Please design the seal between the two halves of a small aluminium drive housing. It has to keep out dust and strong water jets, IP56, at 0 to 70 °C, with PTFE grease inside and the lid opened now and then.

All sizes are centred on the housing. The lower half has a flat rim. The lid has a rebate 1.15 mm deep, 98.35 × 68.65 with 2.67 corner radii. Outside it a metal lip bears on the rim, so the depth is fixed. The inner edge of the lid's wall is 93.95 × 64.25. In each corner a land reaches 6.7 mm in from both walls, rounded 4.7, with an M4 screw through it; the screws are 90 × 60.3 apart. 3,000 a year.

Since the metal lip sets the gap at 1.15 mm, the sheet's thickness alone decides the squeeze. Stock 1.5 mm sheet gives 0.35 / 1.5 = 23%. A sheet that is 0.2 thin still gets 12%, and one 0.2 thick 32%. Stock of 1 mm wouldn't touch, and 2 mm would be squeezed by 42%.

NBR suits the grease and bears 0 to 70 °C, and the lip shields it from direct jets. A flat shape in sheet is die-cut with a steel rule.

The outline is 0.1 mm smaller than the rebate all round, so it drops in without buckling. The inside follows the wall and its corner lands, which leaves a web 2.1 mm wide along the sides. At the corners it widens over the lands and has 4.2 mm holes, so the M4 screws pass through the seal and also hold it in place.

The model, in build123d:

```python
"""Lid gasket. The housing's centre lies at x = 23, y = 0; the gasket's underside is z = 0."""

from math import radians, tan
from build123d import *

CASE_L = 101
CASE_W = 71.3
CASE_R = 4
CASE_X = 23
RIM = 18.7
DRAFT = 1
GASKET_T = 1.5
LID_LIP = 1
GASKET_PLAY = 0.1
WALL = 3.2
ROOM_R = 1.2
GASKET_HOLE = 4.2
SCREW_IN = 5.5
CORNER_BOSS = 4.7
SEAM_IN = RIM * tan(radians(DRAFT))
CORNERS = [(CASE_X + i * (CASE_L / 2 - SCREW_IN), j * (CASE_W / 2 - SCREW_IN)) for i, j in ((-1, -1), (1, -1), (1, 1), (-1, 1))]
POST_D = 7
POST_Y = 27.5


def outside(inset):
    with BuildSketch() as sketch:
        with Locations((CASE_X, 0)):
            RectangleRounded(CASE_L - 2 * inset, CASE_W - 2 * inset, CASE_R - inset)
    return sketch.sketch


def inside(posts=()):
    """The room at the seam, between the walls, the corner bosses and any posts."""
    with BuildSketch() as sketch:
        with Locations((CASE_X, 0)):
            Rectangle(CASE_L - 2 * (SEAM_IN + WALL), CASE_W - 2 * (SEAM_IN + WALL))
            with GridLocations(CASE_L, CASE_W, 2, 2):
                RectangleRounded(2 * (SCREW_IN + CORNER_BOSS), 2 * (SCREW_IN + CORNER_BOSS), CORNER_BOSS, mode=Mode.SUBTRACT)
        for x, y in posts:
            with Locations((x, y * CASE_W / 2 / POST_Y)):
                SlotCenterToCenter(CASE_W - 2 * POST_Y, POST_D, rotation=90, mode=Mode.SUBTRACT)
        fillet([v for v in sketch.vertices() if abs(v.X - CASE_X) > CASE_L / 2 - SEAM_IN - WALL - 0.01 or abs(v.Y) > CASE_W / 2 - SEAM_IN - WALL - 0.01], ROOM_R)
    return sketch.sketch


with BuildPart() as gasket:
    with BuildSketch():
        add(outside(SEAM_IN + LID_LIP + GASKET_PLAY))
        add(inside(), mode=Mode.SUBTRACT)
        with Locations(*CORNERS):
            Circle(GASKET_HOLE / 2, mode=Mode.SUBTRACT)
    extrude(amount=GASKET_T)

result = gasket.part
```
